A robot arm reaches down into a rack of stacked microplates from the rack's inner end. Two of these uprights guide the plates' corners at that end. Datum: the nest's corner at the foot, plates toward -x and -y, in mm.

- Height 535, with guiding planes x = 0 and y = 0.
- Mounted, each upright leans 0.6 outward in x and in y over its height, so the rack widens upward. The top frame's places below are taken from the leaning planes.
- The two nest corners are 86.4 apart. The arm's wrist, 50 wide, passes between the uprights and needs at least 3 a side.
- Along the plate's long side, stay within 25 of the corner, clear of the gripper.
- The floor has screw holes at (-10, 6.5) and (6.5, -10), the top frame one at (6.5, 6.5).
- The top frame's opening lies 0.9 outside the guiding planes, with 0.25 of play. A descending plate must find no ledge.
- Stay within 13 outside the guiding planes.
- Make 1,800 a year, for wiping with 70% ethanol.

The wrist decides how far this upright may reach round the plate. Between corners 86.4 mm apart, two legs of 15 mm leave 56.4 mm, or 3.2 mm a side for a 50 mm wrist. I use the same 15 mm on the long side, well short of the gripper.

It is an angle profile, extruded in 6063-T6 and sawn to 535 mm. At 1,800 pieces a year the die serves 963 m.

The legs are 11 mm thick to hold the screw ports. A flute 7 mm wide and 8 mm deep in each leg takes out about 100 of the angle's 451 mm² and leaves 3 mm behind the guiding face. All three ports are open to the outside by a 1.8 mm slit, so the profile has no closed hollow and the die needs no core. Only the ports that take a screw are tapped: two at the foot, one at the top, M4 and 14 mm deep.

A round relief frees the plate's corner. A bevel of 1.2 x 8 mm at the top sets the profile's end 0.3 mm behind the frame's edge, more than its play.

CAD program (build123d, mm):

```python
"""Guide. A fluted corner profile with three open screw ports."""

from build123d import *

X, Y, Z = Vector(1, 0, 0), Vector(0, 1, 0), Vector(0, 0, 1)


def on(way, level, points):
    """Places that face along an axis, at a level on it; points give the other two coordinates."""
    k = [abs(v) for v in way].index(1)
    return [Plane((*p[:k], level, *p[k:]), x_dir=Y if k == 0 else X, z_dir=way).location for p in points]


def at(*levels):
    """Each place of one list, within each place of the list before it."""
    places = [Pos()]
    for level in levels:
        places = [a * b for a in places for b in (level if isinstance(level, list) else [level])]
    return places


LEAD_IN = 1.2
LEAD_IN_H = 8
POST_H = 535
POST_R = 17.5
GUIDE_LEG, GUIDE_T, PORT_D, PORT_TAP = 15, 11, 3.3, 14
GUIDE_PORTS = [(-10, 6.5), (6.5, -10), (6.5, 6.5)]


def drill(places, d, depth=None):
    with Locations(*at(places)):
        Hole(d / 2, depth)


def lead_in():
    """What is milled from the top of the guide's inner corner."""
    with BuildPart() as funnel:
        for z, lead in ((POST_H - LEAD_IN_H, 0), (POST_H, LEAD_IN)):
            with BuildSketch(Plane.XY.offset(z)), Locations((lead, lead)):
                Rectangle(2 * POST_R, 2 * POST_R, align=Align.MAX)
        loft()
    return funnel.part


with BuildPart() as guide:
    with BuildSketch() as section:
        with Locations((GUIDE_T, GUIDE_T)):
            Rectangle(GUIDE_LEG + GUIDE_T, GUIDE_LEG + GUIDE_T, align=Align.MAX)
        Rectangle(GUIDE_LEG, GUIDE_LEG, align=Align.MAX, mode=Mode.SUBTRACT)
        fillet(section.vertices(), 1)
        Circle(1.5, mode=Mode.SUBTRACT)
        with Locations(Pos(GUIDE_T, -2), Pos(-2, GUIDE_T) * Rot(Z=90)):
            SlotOverall(16, 7, mode=Mode.SUBTRACT)
        with Locations(*[Pos(*port) * Rot(Z=way) for port, way in zip(GUIDE_PORTS, (180, -90, 45))]):
            Circle(PORT_D / 2, mode=Mode.SUBTRACT)
            Rectangle(8, 1.8, align=(Align.MIN, Align.CENTER), mode=Mode.SUBTRACT)
    extrude(amount=POST_H)
    add(lead_in(), mode=Mode.SUBTRACT)
    drill(on(-Z, 0, GUIDE_PORTS[:2]) + on(Z, POST_H, GUIDE_PORTS[2:]), 4, PORT_TAP)

result = guide.part
```
